A stack of thin fins cools four heat pipes in a server. This part is used for the two lowest fins, where the pipes are still bending. Positions are in mm from the processor's centre, x along the air.

- Pipes: 6 mm thick, upright at (-36.5, ±13) and (-42.5, ±25). Below that they curve toward the centre on an 18 mm radius, at 20° to x. The curve ends 6.45 mm above the underside of the lowest fin, and 3.97 mm above that of the second. The joint is made with the stack on.
- Next fin: 2.48 mm higher. Its end edges lie at y = -45 (x from -46.5 to -21), y = -36.5 (x from -68 to -46.5) and y = 53.5 (x from -60 to -21). Hold it at that pitch without loose parts, and keep air from escaping at the ends.
- A 9 mm driver passes at (-37.5, ±37.5).
- A fan bracket needs notches 7.5 wide and 1.5 deep at y = ±30.75, in the edge at x = -21.
- 40,000 a year.

At the lowest fin the pipe has moved inward by 18 - √(18² - 6.45²) = 1.2 mm. A round hole would jam, so each collar is drawn out by 1.2 mm toward the bend. The second fin needs only 0.4 mm, but shares the shape; the price is a wider solder gap there.

The fin is aluminium 1050-H14, 0.4 mm thick, made in a five-station progressive die and a sizing die, then nickel plated for solder. The collars stand 1 mm high with 0.1 mm on either side of the pipe. A lobe 2.5 mm wide breaks through each, so that paste can reach the pipe once the stack is on. In line with the bend the gap reaches 0.9 mm at the lowest fin and 1.1 mm at the second, too wide for solder to fill surely, so count on the pipe's sides for the heat.

Flanges along the ends close the air gap and carry the next fin. Five noses pass its windows and fold over its plate. Beside the inside corner at x = -46.5 one flange stops 4 mm short, since two flanges come out of the same flat there.

The driver holes are 11 mm. The edge toward the fan is hollowed, for its blades.

CAD program (CadQuery, mm):

```python
"""Large foot fin."""

import math
import cadquery as cq

SOCKET_PITCH = 75
PIPE_D, SPLAY = 6, 20
INNER_LEG, OUTER_LEG = (36.5, 13), (42.5, 25)
FIN_T, BEND_R = 0.4, 0.4
STACK_H = 54.5
FOLD = FIN_T + BEND_R  # a flange stands so far outside the flat plate
SEAT = 0.1  # and reaches so far up the bend of the next fin, on which it bears
LARGE_COUNT = 22
LARGE_PITCH = STACK_H / LARGE_COUNT
RELIEF = 1.2
INNER, NEAR = 21, -45  # beside the fan gap, and at the near end
NOTCH_FROM, NOTCH_TO, NOTCH_DEPTH = 27, 34.5, 1.5  # for the fan bracket
HOLLOW_APEX, HOLLOW_R = 5.3, 130  # room for the fan's blades
LARGE_OUT, LARGE_FAR = -68, 53.5
NEAR_STEP = (-46.5, -36.5)
FAR_STEP = (-60, 31.5)
EDGE_R = 1
NICK_R = 0.3
FLANGE_R = 0.5
INSET, STEP_INSET = 1.5, 4  # of a flange from a corner, and from a step at which two flanges come out of the same flat
TOOL_D = 11  # lets a driver down to the socket's screws
LOBE_W, LOBE_REACH = 2.5, 4.7  # the lobe breaks through each collar, so that its bead of solder paste lies on the pipe
SOLDER = 0.1  # between collar and pipe, at the pipe's sides; the relief widens the gap in line with the bend
COLLAR_D, COLLAR_R = PIPE_D + 2 * SOLDER, 0.2
COLLAR_H = 1
NOSE_W, NOSE_TIP, HOOK, LOCK_PLAY = 3, 1.2, 0.7, 0.1
NOSE_R = FIN_T - SEAT
NOSE_SHOULDER = SEAT + math.pi / 2 * (NOSE_R + FIN_T / 2)
STEP_LOCKS = (-59,)
NEAR_LOCKS = (-42, -28)
FAR_LOCKS = (-38, -26.5)
MOUNT_HOLES = [(i * SOCKET_PITCH / 2, j * SOCKET_PITCH / 2) for i in (-1, 1) for j in (-1, 1)]
SPLAY_WAY = cq.Vector(math.cos(math.radians(SPLAY)), math.sin(math.radians(SPLAY)))
NOTCH = [(INNER, NOTCH_TO, NICK_R), (INNER + NOTCH_DEPTH, NOTCH_TO, NICK_R), (INNER + NOTCH_DEPTH, NOTCH_FROM, NICK_R), (INNER, NOTCH_FROM, NICK_R)]
FAN_EDGE = [*NOTCH, (INNER + HOLLOW_APEX, 0, HOLLOW_R), *[(x, -y, r) for x, y, r in NOTCH[::-1]]]
LARGE_BODY = [
    (*FAR_STEP, NICK_R), (LARGE_OUT, FAR_STEP[1], EDGE_R), (LARGE_OUT, NEAR_STEP[1], EDGE_R), (*NEAR_STEP, NICK_R), (NEAR_STEP[0], NEAR, NICK_R),
    (-INNER, NEAR, EDGE_R), *[(-x, -y, r) for x, y, r in FAN_EDGE], (-INNER, LARGE_FAR, EDGE_R)]
LOWER_OUTLINE = [*LARGE_BODY, (FAR_STEP[0], LARGE_FAR, EDGE_R)]
NEAR_FLANGES = [
    ((LARGE_OUT + INSET, NEAR_STEP[1]), (NEAR_STEP[0] - STEP_INSET, NEAR_STEP[1]), STEP_LOCKS),
    ((NEAR_STEP[0], NEAR_STEP[1] - INSET), (NEAR_STEP[0], NEAR + NICK_R), ()),
    ((NEAR_STEP[0] + NICK_R, NEAR), (-INNER - INSET, NEAR), NEAR_LOCKS)]
LOWER_FLANGES = [*NEAR_FLANGES, ((-INNER - INSET, LARGE_FAR), (FAR_STEP[0] + INSET, LARGE_FAR), FAR_LOCKS)]
LOWER = (LOWER_OUTLINE, LOWER_FLANGES, -1)


def legs(side):
    return [(side * x, j * y) for x, y in (INNER_LEG, OUTER_LEG) for j in (-1, 1)]


def tool_holes(side):
    return [(x, y) for x, y in MOUNT_HOLES if x * side > 0]


def gable(play):
    """Corners of a nose before it is folded; with play, of its window."""
    half, tip, shoulder = NOSE_W / 2 + play, NOSE_TIP / 2 + play, NOSE_SHOULDER + play
    return [(-half, 0), (half, 0), (half, shoulder), (tip, shoulder + HOOK), (-tip, shoulder + HOOK), (-half, shoulder)]


def along(start, end, locks):
    """A flange's own frame (x along the edge, y into the plate), its length, and its locks from the start."""
    way = cq.Vector(end) - cq.Vector(start)
    place = cq.Location(cq.Plane(cq.Vector(start), way, cq.Vector(0, 0, 1)))
    return place, way.Length, [abs(x - start[0]) for x in locks]


def rounded(corners):
    shape = cq.Workplane("XY")
    for i, (x, y, r) in enumerate(corners):
        corner = cq.Vector(x, y)
        before = (cq.Vector(corners[i - 1][:2]) - corner).normalized()
        after = (cq.Vector(corners[(i + 1) % len(corners)][:2]) - corner).normalized()
        half = before.getAngle(after) / 2
        start = corner + before * (r / math.tan(half))
        middle = corner + (before + after).normalized() * (r / math.sin(half) - r)
        end = corner + after * (r / math.tan(half))
        shape = shape.lineTo(start.x, start.y) if i else shape.moveTo(start.x, start.y)
        shape = shape.threePointArc((middle.x, middle.y), (end.x, end.y))
    return shape.close()


def bores(side, relief, wall=0):
    """The collars' bores, or with a wall their outsides; a relief draws each out toward its pipe's bend."""
    shape = cq.Workplane("XY")
    width = COLLAR_D + 2 * wall
    for x, y in legs(side):
        shape = shape.moveTo(
            x - side * SPLAY_WAY.x * relief / 2, y - math.copysign(SPLAY_WAY.y, y) * relief / 2
        ).slot2D(relief + width, width, side * math.copysign(SPLAY, y))
    return shape


def rims(part, z):
    """The edges of all that stands on, or passes through, the flat face at this height."""
    face = part.faces("|Z").filter(lambda f: abs(f.Center().z - z) < 0.01).val()
    return part.newObject([edge for wire in face.innerWires() for edge in wire.Edges()])


def make_flange(length, locks, pitch):
    """A flange that sets the pitch, with a window and a nose at each lock."""
    top = pitch + SEAT
    flange = (
        cq.Workplane("XZ")
        .rect(length, FIN_T, centered=False)
        .revolve(90, (0, FOLD), (-1, FOLD))
        .union(cq.Workplane("XY", origin=(0, -FOLD, FOLD)).box(length, FIN_T, top - FOLD, centered=False))
        .edges("|Y and >Z")
        .fillet(FLANGE_R)
    )
    for x in locks:
        window = cq.Workplane("XZ", origin=(x, 0, 0)).polyline(gable(LOCK_PLAY)).close().extrude(FOLD)
        bend = (
            cq.Workplane("XY", origin=(x, -BEND_R - FIN_T / 2, top))
            .rect(NOSE_W, FIN_T)
            .revolve(90, (0, NOSE_R + FIN_T / 2), (-1, NOSE_R + FIN_T / 2))
        )
        nose = (
            cq.Workplane("XY", origin=(x, NOSE_R - BEND_R - NOSE_SHOULDER, pitch + FIN_T))
            .polyline(gable(0)[2:])
            .close()
            .extrude(FIN_T)
        )
        flange = flange.cut(window).union(bend).union(nose)
    return flange


def make_plate(outline, side, height, relief):
    """A fin's plate: a collar is drawn round each leg, then the lobes are cut through the collars."""
    plate = rounded(outline).extrude(FIN_T).union(bores(side, relief, FIN_T).extrude(FIN_T + height))
    plate = rims(plate, FIN_T).fillet(COLLAR_R)
    plate = plate.cut(bores(side, relief).extrude(FIN_T + height))
    plate = rims(plate, 0).fillet(COLLAR_R + FIN_T)
    lobes = (
        cq.Workplane("XY")
        .pushPoints([(x, y + LOBE_REACH / 2) for x, y in legs(side)])
        .slot2D(LOBE_REACH + LOBE_W, LOBE_W, 90)
        .extrude(FIN_T + height)
    )
    holes = cq.Workplane("XY").pushPoints(tool_holes(side)).circle(TOOL_D / 2).extrude(FIN_T)
    return plate.cut(lobes).cut(holes)


def make_fin(outline, flanges, side, pitch, relief):
    fin = make_plate(outline, side, COLLAR_H, relief)
    for flange in flanges:
        place, length, locks = along(*flange)
        fin = fin.union(cq.Workplane(obj=make_flange(length, locks, pitch).val().moved(place)))
    return fin


result = make_fin(*LOWER, LARGE_PITCH, RELIEF)
```
